On a tracked beach cleaner, a cross arm bolts each track frame to the chassis. The bolts pull 85 mm behind the arm's axis and twist it with 315 N m. We want a brace that takes this twist from the arm's root into the nearby leg and beam.

Measure in mm from the beam's top face, y forward from the sprocket axis, x outboard from the track's middle. The arm is 50 mm square tube lying across the beam, y 315 to 365. The leg is a 50 mm round tube whose centre meets the beam at y 191, x 0. Going up, it leans back 43° from the vertical and also swings outboard, about 1.07 mm for each mm of height. The sprocket, 189 in radius, turns about a point 205 above the beam. Two per machine, 120 a year, in salt spray.

A flat plate standing on the beam can reach both tubes, so this is laser-cut S235, 5 mm thick.

Its front edge is 40 mm high against the arm. Its rear edge leans at the leg's 43° and rises to 58 mm. A three-cornered window leaves a strip about 12 mm deep along the top. If that strip took the whole twist, 315 N m at about 36 mm height is 8.8 kN, or some 146 MPa on 60 mm².

The plate is meant to stand 15 to 20 mm outboard of the middle, where the leg passes as it swings out. It touches the leg about 33 mm up. Toward both ends of that edge the leg's round side falls away, so only the middle of the edge is welded. The top corner, rounded to 2 mm, stays 40 mm clear of the sprocket. The plate is powder-coated with the frame.

The model, in build123d:

```python
"""Leg gusset. It stands on the beam, from the front leg to the torque arm. Drawn at x 0 to 5; on the beam it stands 15 to 20 outboard of the track's middle."""

import math
from build123d import *

AXLE_Z = 375
BEAM_TOP = 170
LEG_D = 50
LEG_SPREAD = 43
LEG_GUSSET_H = 58
TORQUE_Y = 340
TORQUE_TUBE = 50
PLATE_T = 5


def rounded(points, plane=Plane.XY):
    """A face through corners (u, v) or (u, v, radius)."""
    edges, ends, count = [], [], len(points)
    spots = [Vector(p[0], p[1]) for p in points]
    for k, p in enumerate(points):
        a, b, r = (spots[k - 1] - spots[k]).normalized(), (spots[(k + 1) % count] - spots[k]).normalized(), p[2] if len(p) > 2 else 0
        half = math.radians(a.get_angle(b)) / 2
        ends.append((spots[k] + a * (r / math.tan(half)), spots[k] + b * (r / math.tan(half))))
        if r:
            edges.append(Edge.make_three_point_arc(ends[-1][0], spots[k] + (a + b).normalized() * (r / math.sin(half) - r), ends[-1][1]))
    assert all((ends[k][0] - ends[k - 1][1]).dot(spots[k] - spots[k - 1]) > -1e-4 for k in range(count)), points
    edges += [Edge.make_line(ends[k - 1][1], ends[k][0]) for k in range(count) if (ends[k - 1][1] - ends[k][0]).length > 1e-5]
    face = Face(Wire(edges))
    return plane * (face if face.normal_at().Z > 0 else -face)


def pierce(faces, depth=1500):
    """Cuts the faces through the piece in hand, so far each way."""
    faces = faces if isinstance(faces, list) else [faces]
    extrude([face.translate(face.normal_at() * -depth) for face in faces], amount=2 * depth, mode=Mode.SUBTRACT)


def across(x):
    """The side view (y, z) at x, looking along x."""
    return Plane.YZ.offset(x)


LEG_DOWN = Vector(0, math.sin(math.radians(LEG_SPREAD)), -math.cos(math.radians(LEG_SPREAD)))

slope, arm = math.tan(math.radians(LEG_SPREAD)), TORQUE_Y - TORQUE_TUBE / 2
foot = (AXLE_Z - BEAM_TOP) * slope + LEG_D / 2 / -LEG_DOWN.Z
with BuildPart() as gusset:
    extrude(rounded([(foot, 0), (arm, 0), (arm, TORQUE_TUBE - 10), (foot - LEG_GUSSET_H * slope, LEG_GUSSET_H, 2)], across(0)), amount=PLATE_T)
    pierce(rounded([(foot + 6, 14, 5), (arm - 16, 30, 3), (foot - 24, LEG_GUSSET_H - 16, 4)], across(0)))

result = gusset.part
```
